- One wheel for all three places on a pool cleaner; two of them are driven at 30 rpm.
- Datum: wheel axis at the middle of the tyre; mm, outward positive.
- Tyre: 28 wide, tread 2.9 thick, bore Ø174.2, with 2.5 thick side lips reaching in to Ø163. It must run at Ø182 and not creep.
- Bearings: two, 15 × 28 × 7, from −13 to −6 and −1 to 6.
- Pinion: 10 teeth, module 1, 25°, on an axis 70 from the wheel's. Its teeth reach from −10 to 1, and it turns at 450 rpm.
- Axle guard: Ø32, face at −14.5. Retaining washer: Ø27, underside at 6.8.
- Loads: 100 N upward at the tread; 40 N along the axis at the tread; 24 N on the teeth at stall.
- No grease; sand and chlorinated water.
- 90,000 a year.

From 450 to 30 rpm is 15:1, so the pinion's 10 teeth call for 150. With axes 70 mm apart they must be internal: (150 − 10)/2 = 70. I mould the ring inside the rim, in acetal, which runs wet without grease.

The ring is 11 mm wide and overlaps the pinion by 8 mm. With a form factor of 0.5, stall gives 24/(8 × 1 × 0.5) = 6 MPa. The teeth are thinned for 0.4 mm of backlash, as sand will get in.

The rim is 176.4 mm across, so the tyre stretches by 1.1 mm in radius, grips and runs at 182 mm. A 3 mm web joins rim and hub, with six gussets at the hub. The hub has a bearing seat at each end, 0.08 mm tight, and a shoulder between.

A gate at one side would pull the ring oval. A diaphragm gate in the hub fills it evenly, and is drilled out afterwards. The outer face carries a raised swirl, 0.8 mm high.

The part in CadQuery (millimetres):

```python
"""Large wheel."""

import math
import cadquery as cq

WALL = 3
TYRE_D, TYRE_W, TYRE_LIP_R, TYRE_LIP = 180, 28, 81.5, 2.5
TREAD, TYRE_STRETCH = 2.9, 1.1  # the tyre is drawn as moulded; stretched over its rim, its radius is larger by this
MODULE = 1
PRESSURE_ANGLE = 25
RING_TEETH = 150
RING_TIP_R, RING_ROOT_R, RING_OUT_R, RING_W = 74.25, 76.55, 78.8, 11
RIM_R, RIM_HALF, DISH_R, DISH_Z = TYRE_D / 2 - TREAD + TYRE_STRETCH, TYRE_W / 2 - TYRE_LIP, 70, 7
HUB_D, HUB_END, HUB_SHOULDER_D, SEAT_GRIP = 33, -13.5, 25, 0.08
WHEEL_BEARING, OUTER_BEARING_Z, INNER_BEARING_Z = (15, 28, 7), -1, -13  # 6902: bore, outside, width
PETAL_HIGH = 0.8
PETALS = 3
LARGE_PETAL = [[(-65, -12), (-66, 5), (-61, 26), (-50, 43), (-40, 47), (-29, 42), (-19, 30), (-15, 19), (-18, 15)], [(-18, 15), (-33, 12), (-50, 3), (-65, -12)]]
SMALL_PETAL = [[(-18, 62), (-8, 65), (5, 65), (14, 61), (18, 50), (17, 38), (12, 33), (6, 36)], [(6, 36), (-6, 48), (-18, 62)]]


def slope(length, degrees):
    """How far a drafted face leans over that length."""
    return length * math.tan(math.radians(degrees))


def polar(radius, degrees):
    return radius * math.cos(math.radians(degrees)), radius * math.sin(math.radians(degrees))


def half_section(points):
    """The half section of a round piece, from (radius, height) corners; a third number rounds that corner."""
    section = cq.Sketch().polygon([p[:2] for p in points + points[:1]]).reset()
    for p in points:
        if len(p) > 2:
            section = section.vertices(cq.selectors.NearestToPointSelector((p[0], p[1], 0))).fillet(p[2]).reset()
    return cq.Workplane("XZ").placeSketch(section)


def gear_flank(teeth, radius, play):
    """Half the angle of an involute tooth at that radius; play is taken off its thickness."""
    pressure, pitch_r = math.radians(PRESSURE_ANGLE), MODULE * teeth / 2
    involute = lambda a: math.tan(a) - a
    thickness = MODULE * math.pi / 2 - play
    return math.degrees(thickness / (2 * pitch_r) + involute(pressure) - involute(math.acos(min(pitch_r * math.cos(pressure) / radius, 1))))


def hub_section():
    """A wheel's hub, with a seat for a bearing at each end and a shoulder between them."""
    seat, top, shoulder = (WHEEL_BEARING[1] - SEAT_GRIP) / 2, INNER_BEARING_Z + WHEEL_BEARING[2], HUB_SHOULDER_D / 2
    return half_section([(seat + 0.5, DISH_Z), (seat, DISH_Z - 0.5), (seat, OUTER_BEARING_Z), (shoulder + 0.05, OUTER_BEARING_Z), (shoulder, top), (seat, top), (seat, HUB_END + 0.5),
                         (seat + 0.5, HUB_END), (HUB_D / 2, HUB_END), (HUB_D / 2 + slope(DISH_Z - HUB_END, 0.6), DISH_Z)])


floor, lean, rim = DISH_Z - WALL, slope(2 * RIM_HALF, 0.6), RIM_R - WALL
end, ease = floor - RING_W, slope(RING_W, 0.6) / 2

wheel = half_section([
    (HUB_D / 2 - 1, DISH_Z), (DISH_R + 4, DISH_Z, 12), (TYRE_LIP_R - 0.6, RIM_HALF), (RIM_R - lean, RIM_HALF, 1), (RIM_R, -RIM_HALF), (rim + 0.2, -RIM_HALF),
    (rim - 0.2, DISH_Z + 0.8), (RING_OUT_R + 0.2, DISH_Z), (RING_OUT_R, end), (RING_TIP_R - 1, end), (RING_TIP_R - 1, floor), (HUB_D / 2 - 1, floor),
]).revolve(360, (0, 0, 0), (0, 1, 0))

# the internal tooth ring, true at half its width
teeth = (
    cq.Workplane("XY", origin=(0, 0, end))
    .polyline([polar(r + ease, 360 * k / RING_TEETH + way * gear_flank(RING_TEETH, r, -RING_PLAY - ease)) for k in range(RING_TEETH)
               for r, way in ((RING_TIP_R, -1), (RING_ROOT_R, -1), (RING_ROOT_R, 1), (RING_TIP_R, 1))])
    .close()
    .extrude(RING_W, taper=0.6)
) if (RING_PLAY := 0.4) else None
wheel = wheel.cut(teeth)

wheel = wheel.union(hub_section().revolve(360, (0, 0, 0), (0, 1, 0)))

gusset = (
    cq.Workplane("XY", origin=(0, 0, floor))
    .polyline([(HUB_D / 2 - 1, -0.95), (36, -0.95), (36, 0.95), (HUB_D / 2 - 1, 0.95)])
    .close()
    .workplane(offset=HUB_END + 4 - floor)
    .polyline([(HUB_D / 2 - 1, -0.7), (HUB_D / 2 + 1, -0.7), (HUB_D / 2 + 1, 0.7), (HUB_D / 2 - 1, 0.7)])
    .close()
    .loft()
)
for k in range(2 * PETALS):
    wheel = wheel.union(gusset.rotate((0, 0, 0), (0, 0, 1), 180 * k / PETALS))

# the three large and three small petals of the wheel's swirl
for outer, inner in (LARGE_PETAL, SMALL_PETAL):
    petal = cq.Workplane("XY", origin=(0, 0, DISH_Z)).spline(outer).spline(inner).wire().extrude(PETAL_HIGH)
    for k in range(PETALS):
        wheel = wheel.union(petal.rotate((0, 0, 0), (0, 0, 1), 360 * k / PETALS))

result = wheel
```
